- Spring-backed contact that receives one blade of a plug-in electricity meter.
- Blade: copper, 19 x 2.4 mm, pushed straight toward the jaw's seat until its tip is 9 mm above it. Insertion may take about 110 N a jaw.
- Current: 125 A continuous, 22 kA in a fault.
- Seat: a flat strap 24 mm wide, with an M6 screw coming up through it on the jaw's centre.
- Nut: 18 x 12 mm and 6 mm high, inside the jaw, long side along the blade's width. The jaw must keep it from spinning. The screw ends 8 mm above the seat.
- A separate steel clip, 10 mm high, squeezes the jaw's two sides from 17 mm above the seat. Its knuckles need something to catch in.
- Room: 38.5 mm above the seat.
- Outdoor cabinet, warm and damp, for decades.
- 34,000 a year.

Conductivity comes first, and the clip supplies the force, so the jaw can be soft, pure copper: 1.5 mm ETP strip, formed in a progressive die, tumbled and tinned.

The strip makes a U, 18 mm wide and 19 mm long like the blade. Both legs roll inward at the top, 37 mm above the seat, and run back down as leaves with 12 mm of straight contact. The rolls' crests are 10 mm apart and steer the blade into a 2.0 mm gap, so a 2.4 mm blade always spreads them.

Each leg has a 3 x 12 mm window for the clip's knuckle. This is the weakest section: 2 x 16 x 1.5 = 48 mm², or 2.6 A/mm² at 125 A.

The legs stand 15 mm apart inside. The 12 mm nut slides in from the end, but its 18 mm length cannot turn. The foot has a 6.2 mm hole for the screw.

The model, in build123d:

```python
"""Jaw. Both legs roll inward into leaves; the rolls lead the meter blade in."""

from build123d import *

WIDTH = 1348
M6 = 6
JAW_L = 19
JAW_W = 18
JAW_T = 1.5
JAW_GAP = 2
JAW_RISE = 37
CLIP_W = 10
CLIP_H = 17
JAW_LEAF = 12
CUT = Mode.SUBTRACT
ACROSS = {"x": (Plane.YZ, Vector(1, 0, 0)), "y": (Plane.XZ, Vector(0, 1, 0)), "z": (Plane.XY, Vector(0, 0, 1))}


def prism(sketch, axis, start, end, mode=Mode.ADD):
    """A sketch in the two other coordinates, extruded along the axis."""
    plane, way = ACROSS[axis]
    extrude(Pos(way * start) * (plane * sketch), end - start, dir=way, mode=mode)


def rounded(points, r):
    """The edges of a polyline whose corners are arcs of radius r."""
    points = [Vector(p) for p in points]
    ends = [points[0]]
    with BuildLine() as path:
        for before, corner, after in zip(points, points[1:], points[2:]):
            a, b = (corner - before).normalized(), (after - corner).normalized()
            setback = r * (a - b).length / (a + b).length
            Line(ends[-1], corner - a * setback)
            ends.append(corner + b * setback)
            TangentArc(corner - a * setback, ends[-1], tangent=a)
        Line(ends[-1], points[-1])
    return path.edges()


def strip(edges, axis, start, end, t):
    """Sheet of thickness t about a centre line."""
    with BuildSketch() as section:
        trace(edges, t)
    prism(section.sketch, axis, start, end)


def both(points):
    """The right half of a symmetric line, from the middle outward, with its left half before it."""
    return [(-x, y) for x, y in reversed(points)] + list(points)


def holes(d, places, axis="z", start=-WIDTH, end=WIDTH, mode=CUT):
    with BuildSketch() as sketch, Locations(*places):
        Circle(d / 2)
    prism(sketch.sketch, axis, start, end, mode)


def windows(size, places, r=0, axis="z", start=-WIDTH, end=WIDTH, mode=CUT):
    with BuildSketch() as sketch, Locations(*places):
        RectangleRounded(*size, r) if r else Rectangle(*size)
    prism(sketch.sketch, axis, start, end, mode)


leg, leaf = (JAW_W - JAW_T) / 2, (JAW_GAP + JAW_T) / 2
roll_h = JAW_RISE - (leg - leaf + JAW_T) / 2
with BuildLine() as centre:
    add(rounded(both([(leg, JAW_T / 2), (leg, roll_h)]), 1.5 * JAW_T))
    for way in (-1, 1):
        TangentArc((way * leg, roll_h), (way * leaf, roll_h), tangent=(0, 1))
        Line((way * leaf, roll_h), (way * leaf, roll_h - JAW_LEAF))
with BuildPart() as jaw:
    strip(centre.edges(), "y", -JAW_L / 2, JAW_L / 2, JAW_T)
    holes(M6 + 0.2, [(0, 0)], end=JAW_T)
    for way in (-1, 1):  # the spring catches in these
        windows((3, CLIP_W + 2), [(0, CLIP_H + CLIP_W / 2)], 0.8, "x", way * leg - JAW_T, way * leg + JAW_T)

result = jaw.part
```
